Wanted: the fixed front of a panel switch, 100,000 a year. It clamps in the door, carries the knob's shaft and holds the plug-on body. Datum: the door's front face, rearward positive.

- Door: 1 to 6 mm thick, hole 22.3 mm, keyway 3.2 mm wide, 24.1 mm overall. Gasket 31.8/25.8 mm, 1.5 mm thick.
- Ring nut: M22 × 1.5, one turn, working between 4.8 and 11.3 mm.
- Knob: 27.4 mm across, its skirt ending at −3.3 mm; its hub ends at −0.5 mm.
- Shaft: 8 mm at its collar, tapering to 7.7 mm at the end of the knob's hub, with a 12 mm collar whose front face runs at 13.9 mm. O-ring 8 × 1.5 mm ahead of it.
- Body: seats at 12.6 mm. Its bore is 16.9 mm, with three ways to radius 10.15 mm, 7.68 (top), 6.68 and 6.68 mm wide, 120 degrees apart. Three 10 degree wedges lock 2.6 mm deep behind 15.4 mm, rear faces near 17.5 mm.
- Loads: 3 N m, 100 N pull. Coolant in front. No unscrewing moulds.

One moulding in glass-filled polyamide does all of this. Four slides form the thread and the lock slots, so no unscrewing core is needed. The thread runs 5.25 turns from 3.9 mm, which covers the nut on every sheet.

A 3 mm key, 3 mm long, stops rotation. The gasket's seat is 1.2 mm deep, so the gasket is squeezed by 0.3 mm. The knob turns in a 29.2 mm recess.

The shaft runs in a slim sleeve inside the barrel. The hollow between them keeps the walls at about 1.4 to 3 mm instead of one thick plug. The O-ring's seat is 10.4 mm across, which squeezes the cord by 20%.

Behind the barrel three lugs stand to radius 10 mm, the wide one as key. Each has a slot with a 10 degree rear face for its wedge, and a 30 degree ramp on its end that swings the lock aside on entry.

CAD program (CadQuery, mm):

```python
"""Bezel."""

from math import radians, tan
import cadquery as cq

DRAFT = 0.6
PLAY = 0.15  # a side, between mouldings that run in each other
KNOB_AT = -46.7
PANEL_AT = -37.7
KNOB_HUB_L = 8.5
BEZEL_R, BEZEL_FACE_R, BEZEL_BACK_R, BEZEL_BORE_R, BEZEL_L, BEZEL_RIM = 19, 17.2, 18.6, 14.6, 8.8, 3.6
BEZEL_WEB, RIM_CORE, BARREL_BORE_R, SLEEVE_R, TAIL_BORE_R = 2.8, 4.5, 8.1, 5.5, 6.7
SEAL_SEAT_R = 5.2
SEAL_SEAT_L = 2
THREAD_D, THREAD_PITCH, THREAD_ROOT_R, BARREL_L = 22, 1.5, 10.1, 12.6
THREAD_AT, THREAD_START, THREAD_RUN, ROOT_D, KEY_W, KEY_L, KEY_R = 3.9, 180, 1890, 22.1, 3, 3, 12.9  # start and run in degrees
TAIL_R, TAIL_END, LUG_R, LUG_WIDTHS = 8.3, 23.2, 10, (7.6, 6.6, 6.6)  # the wide lug lets the head in one way only
SLOT_AT, HOOK_AT, HOOK_W, HOOK_SLOPE = 15.1, 17.5, 2.6, tan(radians(10))  # bayonet slots with self-locking wedges
RAMP_W, RAMP_SLOPE, LEAD_IN = 3, tan(radians(30)), 0.6
GASKET_D = 31.8
GASKET_SEAT = 1.2
JOURNAL_D = 8
COLLAR_AT = 22.9


def blend(points, *corners):
    """A section through these points, rounded at the corners given as (radius, point)."""
    section = cq.Sketch().polygon([*points, points[0]])
    for radius, (x, y) in corners:
        section = section.reset().vertices(cq.selectors.NearestToPointSelector((x, y, 0))).fillet(radius)
    return section.reset()


def turn(section):
    """Revolves a section about z."""
    return cq.Workplane("XZ").placeSketch(section).revolve(360, (0, 0, 0), (0, 1, 0))


def rise(width, reach, core, z, length, angle=DRAFT):
    """A lug towards +y, from the core radius out to its reach, with draft on its sides and outer face."""
    inset = length * tan(radians(angle))
    base = cq.Vector(0, 0, z)
    return (
        cq.Workplane("XZ")
        .polyline([(-width / 2, z), (width / 2, z), (width / 2 - inset, z + length), (inset - width / 2, z + length)])
        .close()
        .extrude(-2 * reach)
        .intersect(cq.Solid.makeCone(reach, reach - inset, length, base))
        .cut(cq.Solid.makeCylinder(core, length, base))
    )


def thread_ridge(root, crest, land, z, start, run):
    """The ridge of a moulded 60 degree thread, in lengths of one turn at most; start and run in degrees."""
    foot = root + (0.1 if root > crest else -0.1)
    half = land / 2 + abs(crest - foot) * tan(radians(30))
    lengths = cq.Workplane()
    for done in range(0, run, 360):
        path = cq.Wire.makeHelix(THREAD_PITCH, THREAD_PITCH * min(run - done, 360) / 360, root)
        length = (
            cq.Workplane("XZ")
            .polyline([(foot, -half), (crest, -land / 2), (crest, land / 2), (foot, half)])
            .close()
            .sweep(path, isFrenet=True)
        )
        lengths.add(length.rotate((0, 0, 0), (0, 0, 1), 90 + start).translate((0, 0, z + THREAD_PITCH * done / 360)))
    return lengths


def bayonet_lugs():
    # Each lug has a slot whose rear face is a wedge, and a ramp that swings the locking ring aside
    lead_in = (
        cq.Workplane("XZ", origin=(0, 0, TAIL_END))
        .polyline([(LUG_R, 0), (LUG_R - LEAD_IN, 0), (LUG_R, -LEAD_IN / RAMP_SLOPE)])
        .close()
        .revolve(360, (0, 0, 0), (0, 1, 0))
    )
    lugs = cq.Workplane()
    for i, width in enumerate(LUG_WIDTHS):
        slot = (
            cq.Workplane("XZ", origin=(width / 2, 0, 0))
            .polyline([(-HOOK_W - 1, SLOT_AT), (0, SLOT_AT), (0, HOOK_AT), (-HOOK_W - 1, HOOK_AT - (HOOK_W + 1) * HOOK_SLOPE)])
            .close()
            .extrude(-2 * LUG_R)
        )
        ramp = (
            cq.Workplane("XZ", origin=(width / 2, 0, TAIL_END))
            .polyline([(0, 0), (-RAMP_W, 0), (0, -RAMP_W / RAMP_SLOPE)])
            .close()
            .extrude(-2 * LUG_R)
        )
        side = (
            cq.Workplane("XZ", origin=(-width / 2, 0, TAIL_END))
            .polyline([(0, 0), (0, -LEAD_IN / RAMP_SLOPE), (LEAD_IN, 0)])
            .close()
            .extrude(-2 * LUG_R)
        )
        lug = rise(width, LUG_R, TAIL_R - 1, BARREL_L, TAIL_END - BARREL_L).cut(slot).cut(ramp).cut(side).cut(lead_in)
        lugs.add(lug.rotate((0, 0, 0), (0, 0, 1), 120 * i))
    return lugs


shoulder = KNOB_AT + COLLAR_AT - PANEL_AT
sleeve = KNOB_AT + KNOB_HUB_L - PANEL_AT + 2 * PLAY
floor, seat = BARREL_L - 2, GASKET_D / 2 + 0.1

bezel = turn(blend(
    [(0, -BEZEL_L), (BEZEL_FACE_R, -BEZEL_L), (BEZEL_R, -BEZEL_RIM - 0.6), (BEZEL_R, 1 - BEZEL_RIM), (BEZEL_BACK_R, 0),
     (ROOT_D / 2, 0), (ROOT_D / 2 - 0.03, KEY_L), (THREAD_ROOT_R, KEY_L), (THREAD_ROOT_R, BARREL_L), (TAIL_R, BARREL_L),
     (TAIL_R - 0.15, TAIL_END - LEAD_IN / RAMP_SLOPE), (TAIL_R - 0.15 - LEAD_IN, TAIL_END), (0, TAIL_END)],
    (1.4, (BEZEL_FACE_R, -BEZEL_L)),
    (2.5, (BEZEL_R, -BEZEL_RIM - 0.6)),
))

# recess for the knob, and the hollow round the shaft's sleeve
bezel = bezel.cut(turn(blend(
    [(0, -BEZEL_L), (BEZEL_BORE_R, -BEZEL_L), (BEZEL_BORE_R - 0.1, -BEZEL_WEB), (BARREL_BORE_R + 0.2, -BEZEL_WEB),
     (BARREL_BORE_R, floor), (SLEEVE_R + 0.2, floor), (SLEEVE_R, sleeve), (0, sleeve)],
    (0.6, (BEZEL_BORE_R, -BEZEL_WEB)),
    (0.6, (BARREL_BORE_R, floor)),
    (0.6, (SLEEVE_R, floor)),
)))

# gasket seat, and the rim cored from behind
bezel = bezel.cut(turn(blend(
    [(KEY_R - 0.05, 0), (KEY_R, -GASKET_SEAT), (seat, -GASKET_SEAT), (seat + 0.1, -RIM_CORE), (seat + 1.2, -RIM_CORE),
     (seat + 1.3, 0)],
    (0.4, (seat, -RIM_CORE)),
    (0.4, (seat + 1.2, -RIM_CORE)),
)))

# room for the shaft's collar, O-ring seat, bearing
for z, r, end in ((TAIL_END, TAIL_BORE_R, shoulder), (shoulder, SEAL_SEAT_R, shoulder - SEAL_SEAT_L),
                  (shoulder, JOURNAL_D / 2 + 0.12, sleeve)):
    depth = z - end
    bezel = bezel.cut(
        cq.Solid.makeCone(r, r - depth * tan(radians(DRAFT)), depth, cq.Vector(0, 0, z), cq.Vector(0, 0, -1))
    )

# key for the panel's keyway
bezel = bezel.union(rise(KEY_W, KEY_R - 0.1, THREAD_ROOT_R + 0.5, 0, KEY_L, 1))
bezel = bezel.union(bayonet_lugs())
bezel = bezel.union(thread_ridge(THREAD_ROOT_R, THREAD_D / 2 - 0.05, 0.25, THREAD_AT, THREAD_START, THREAD_RUN))

result = bezel
```
